We need 20,000 housings a year for a two-finger air gripper; x runs back from the front face, y along the finger travel, z across, all from the piston's axis. Inside, a 20 mm piston head moves between x 29.5 and 43.9 under 0.7 MPa, its 12 mm rod pulls two levers 10.7 mm thick on 4 mm shafts (x 5.5, y ±13), and a 21 mm cap with a 1 mm ring ends at x 49.8. Outside come a finger guide (M3 at y ±18, z ±10.5; 3 mm dowels at z ±10.5), M5 screws on both broad faces (x 23.8, y ±15), the +y flank (x 18, z ±9.3) and the rear (y ∓16, z ±9), a 4 mm rear pin (y 16.8, z 7.5), a 21 mm spigot in a recess 3 mm deep behind the ring, M5 air ports in the -y flank (x 29.8, z 7.5; x 42.8, z -7.5), and switches, 4 mm round or for 5.8 mm slots.

Switches have to slide in along the whole length, so I extrude the section in 6063-T6 with four round and two square grooves, and saw it to 52.8 mm: the ring's end plus the recess. The closest groove leaves 1.56 mm to the 20 mm cylinder, where 0.7 MPa makes 0.7 × 10/1.56 = 4.5 MPa.

An 11 mm slot, 13.4 mm deep, takes the levers from both sides. Behind it the wall itself carries the rod and holds its seal in a groove. Bore, rod bearing and 21 mm seat are all cut from the rear, so they line up. Cones of 30° lead seals past each step. The bores are cut 0.025 mm over size, because hard anodising closes them by that much, and the two sliding ones are then polished. The pin holes get the same allowance: without it, the rear one closes to 3.975 mm and refuses its 4 mm pin, the dowels' seats close from 2.98 to 2.955 mm and grip too hard, and the levers' holes close to 3.975 mm, which leaves their 3.97 mm shafts just 0.005 mm. So I cut 4.025 mm for the rear pin and the shafts, which closes to 4 mm and gives the shafts 0.03 mm, and 3.005 mm for the dowels, which closes to 2.98 mm. Drillings of 1.5 mm join the ports to the bore at x 28.8 and 43.8, clear of the piston seal. M3 threads in the front face reach each shaft for a set screw.

The part in CadQuery (millimetres):

```python
"""Body."""

from math import radians, tan
import cadquery as cq

M3, M4, M5 = 3, 4, 5
PITCH = {M3: 0.5, M4: 0.7, M5: 0.8}
CORE = {M3: 2.5, M4: 3.3, M5: 4.3}
RUN_OUT = 2  # pitches of core hole under a blind thread
POINT = 140  # carbide drill
EDGE = 0.3  # edge break and lead-in
SEAL_LEAD = 30  # angle of the cones that seals pass
ANODISE_UM = 25  # on body and piston, which are drawn bare
GROWTH = ANODISE_UM / 1000  # of a diameter, as half of the coat builds up on each side
BODY_L, BODY_W, BODY_T, BODY_R = 52.8, 42, 27.6, 0.4
AXIS_Z = BODY_T / 2
SWITCH_D, SWITCH_MOUTH, SWITCH_SINK, SWITCH_PITCH = 4.3, 3, 2, 14  # 4 mm round switches slide in the groove as extruded and anodised
SIDE_MOUTH, SIDE_LIP, SIDE_W, SIDE_DEPTH = 5.8, 4, 6.4, 8.3
SLOT_W, SLOT_DEPTH = 11, 13.4
MOUNT_X, MOUNT_PITCH = BODY_L - 29, 30  # M5 x 0.8
MOUNT_DEPTH, PORT_DEPTH = 8, 5
FLANK_X, FLANK_PITCH = 18, 18.6  # M5 x 0.8 in the far side
REAR_HOLES, REAR_DEPTH = [(-16, 9), (16, -9)], 10  # M5 x 0.8
LOCATOR_AT, LOCATOR_D, LOCATOR_DEPTH = (16.8, 7.5), 4 + GROWTH, 4  # 4 H9 for an ISO 2338 pin, once anodised
REAM_STOCK, REAM_ROOM = 0.2, 0.8  # the pilot under a blind reamed hole
PORT_S, PORT_O = (BODY_L - 23, 7.5), (BODY_L - 10, -7.5)  # M5 x 0.8 air ports
AIRWAY_D, AIRWAY_SHIFT, AIRWAY_DEPTH = 1.5, 1, 15  # drillings beyond the travel of the piston's seal
AIRWAYS = [(PORT_S[0] - AIRWAY_SHIFT, PORT_S[1] - AIRWAY_D / 2), (PORT_O[0] + AIRWAY_SHIFT, PORT_O[1] + AIRWAY_D / 2)]
PASSAGE_D = 13  # room for the rod's clevis
ROD_SIZE, BORE_SIZE, RECESS_SIZE = 12, 20, 21  # rod bearing H8, cylinder H7 and register H9, once anodised
ROD_BORE, BORE_D, RECESS_D = ROD_SIZE + GROWTH, BORE_SIZE + GROWTH, RECESS_SIZE + GROWTH
BORE_X, RECESS_X, RECESS_DEPTH = 28, 45.2, 3  # the register also seats the cap
CONE_RISE = (RECESS_D - BORE_D) / 2
CONE_L = CONE_RISE / tan(radians(SEAL_LEAD))
CLIP_T, CLIP_D, CLIP_GROOVE_W = 1, 22, 1.1  # DIN 472 21 x 1
CLIP_GROOVE_D = CLIP_D + GROWTH
CLIP_X = BODY_L - RECESS_DEPTH - CLIP_T
SCREW_PITCH_Y = 36
SCREW_PITCH_Z = 21
SCREW_THREAD = 7
DOWEL_D, DOWEL_L, DOWEL_OUT = 3, 8, 3  # two ISO 2338 m6 pins place the guide on the body
DOWEL_SEAT_D, DOWEL_SEAT_DEPTH = DOWEL_D - 0.02 + GROWTH, DOWEL_L - DOWEL_OUT  # pressed into the body, once anodised
PIVOT_X, PIVOT_Y, PIVOT_D = 5.5, 13, 4  # holes for 3.97 shafts, once anodised
ROD_GLAND_D = 16
LIP_GLAND_W = 3.2
ROD_GLAND_X = BORE_X - 2.5 - LIP_GLAND_W  # a groove in the body's own wall
SIDES = (1, -1)
SCREWS = [(a * SCREW_PITCH_Y / 2, b * SCREW_PITCH_Z / 2) for a in SIDES for b in SIDES]
SET_SCREWS = [(s * PIVOT_Y, s * SCREW_PITCH_Z / 2) for s in SIDES]
DOWELS = [(0, s * SCREW_PITCH_Z / 2) for s in SIDES]


def turned(profile, plane):
    """The solid that (radius, height) points sweep about the plane's normal."""
    solid = cq.Workplane("XZ").polyline(profile).close().revolve(360, (0, 0, 0), (0, 1, 0))
    return cq.Workplane(obj=solid.val().moved(plane.location))


def hole(at, inward, *steps, point=POINT, lead=EDGE):
    """The room of a countersunk hole of (diameter, depth) steps that ends in a drill's point."""
    radius = steps[0][0] / 2
    profile, top = [(0, 0), (radius + lead, 0)] if lead else [(0, 0)], lead
    for diameter, depth in steps:
        radius = diameter / 2
        profile += [(radius, top), (radius, depth)]
        top = depth
    return turned(profile + [(0, top + radius / tan(radians(point / 2)))], cq.Plane(at, normal=inward))


def tapped(at, inward, size, depth, point=POINT):
    """The room of a blind thread and its core hole."""
    return hole(at, inward, (size, depth), (CORE[size], depth + RUN_OUT * PITCH[size]), point=point)


def reamed(at, inward, size, depth):
    """The room of a blind hole that is reamed or ground, and of its pilot."""
    return hole(at, inward, (size, depth), (round(size - REAM_STOCK, 1), depth + REAM_ROOM))


def extrusion():
    """The extruded profile, with four round and two square switch grooves."""
    side_mouths = (
        cq.Workplane("YZ")
        .pushPoints([(s * (BODY_W - SIDE_LIP) / 2, 0) for s in SIDES])
        .rect(SIDE_LIP, SIDE_MOUTH)
        .extrude(BODY_L)
    )
    side_grooves = (
        cq.Workplane("YZ")
        .pushPoints([(s * (BODY_W - SIDE_LIP - SIDE_DEPTH) / 2, 0) for s in SIDES])
        .rect(SIDE_DEPTH - SIDE_LIP, SIDE_W)
        .extrude(BODY_L)
        .edges("|X")
        .fillet((SIDE_W - SIDE_MOUTH) / 2)
    )
    switch_grooves = (
        cq.Workplane("YZ")
        .rarray(SWITCH_PITCH, BODY_T - 2 * SWITCH_SINK, 2, 2)
        .circle(SWITCH_D / 2)
        .extrude(BODY_L)
    )
    switch_mouths = (
        cq.Workplane("YZ")
        .rarray(SWITCH_PITCH, BODY_T - SWITCH_SINK, 2, 2)
        .rect(SWITCH_MOUTH, SWITCH_SINK)
        .extrude(BODY_L)
    )
    return (
        cq.Workplane("YZ")
        .rect(BODY_W, BODY_T)
        .extrude(BODY_L)
        .cut(side_mouths)
        .edges("|X")
        .edges("<Y or >Y")
        .fillet(BODY_R)
        .cut(side_grooves)
        .cut(switch_grooves)
        .cut(switch_mouths)
    )


gland_end, groove_end = ROD_GLAND_X + LIP_GLAND_W, CLIP_X + CLIP_T
body = extrusion()
# lever slot
body = body.cut(cq.Workplane("XY").box(SLOT_DEPTH, BODY_W, SLOT_W, centered=(False, True, True)))
# passage for the clevis
body = body.cut(hole((0, 0, 0), (1, 0, 0), (PASSAGE_D, SLOT_DEPTH), lead=0))
# rod bearing with its gland, bore, cap seat and ring groove
body = body.cut(turned([
    (0, 0), (ROD_BORE / 2, 0), (ROD_BORE / 2, ROD_GLAND_X), (ROD_GLAND_D / 2, ROD_GLAND_X),
    (ROD_GLAND_D / 2, gland_end), (ROD_BORE / 2, gland_end),
    (ROD_BORE / 2, BORE_X - CONE_L), (ROD_BORE / 2 + CONE_RISE, BORE_X), (BORE_D / 2, BORE_X),
    (BORE_D / 2, RECESS_X - CONE_L), (RECESS_D / 2, RECESS_X),
    (RECESS_D / 2, groove_end - CLIP_GROOVE_W), (CLIP_GROOVE_D / 2, groove_end - CLIP_GROOVE_W),
    (CLIP_GROOVE_D / 2, groove_end), (RECESS_D / 2, groove_end),
    (RECESS_D / 2, BODY_L - EDGE), (RECESS_D / 2 + EDGE, BODY_L), (0, BODY_L),
], cq.Plane.named("YZ")))
# broad faces: lever shafts, and mounting threads whose cores run right through
for up in SIDES:
    for side in SIDES:
        body = body.cut(hole((PIVOT_X, side * PIVOT_Y, up * AXIS_Z), (0, 0, -up), (PIVOT_D + GROWTH, AXIS_Z), lead=EDGE / 2))
        body = body.cut(hole((MOUNT_X, side * MOUNT_PITCH / 2, up * AXIS_Z), (0, 0, -up), (M5, MOUNT_DEPTH), (CORE[M5], AXIS_Z)))
# port side
for (x, z), (air_x, air_z) in zip((PORT_S, PORT_O), AIRWAYS):
    body = body.cut(tapped((x, -BODY_W / 2, z), (0, 1, 0), M5, PORT_DEPTH, point=180))
    body = body.cut(hole((air_x, -BODY_W / 2, air_z), (0, 1, 0), (AIRWAY_D, AIRWAY_DEPTH), lead=0))
# far side
for side in SIDES:
    body = body.cut(tapped((FLANK_X, BODY_W / 2, side * FLANK_PITCH / 2), (0, -1, 0), M5, MOUNT_DEPTH))
# rear face
for place in REAR_HOLES:
    body = body.cut(tapped((BODY_L, *place), (-1, 0, 0), M5, REAR_DEPTH))
body = body.cut(reamed((BODY_L, *LOCATOR_AT), (-1, 0, 0), LOCATOR_D, LOCATOR_DEPTH))
# front face
for place in SCREWS:
    body = body.cut(tapped((0, *place), (1, 0, 0), M3, SCREW_THREAD))
for place in SET_SCREWS:
    body = body.cut(hole((0, *place), (1, 0, 0), (M3, PIVOT_X)))
for place in DOWELS:
    body = body.cut(reamed((0, *place), (1, 0, 0), DOWEL_SEAT_D, DOWEL_SEAT_DEPTH))

result = body
```
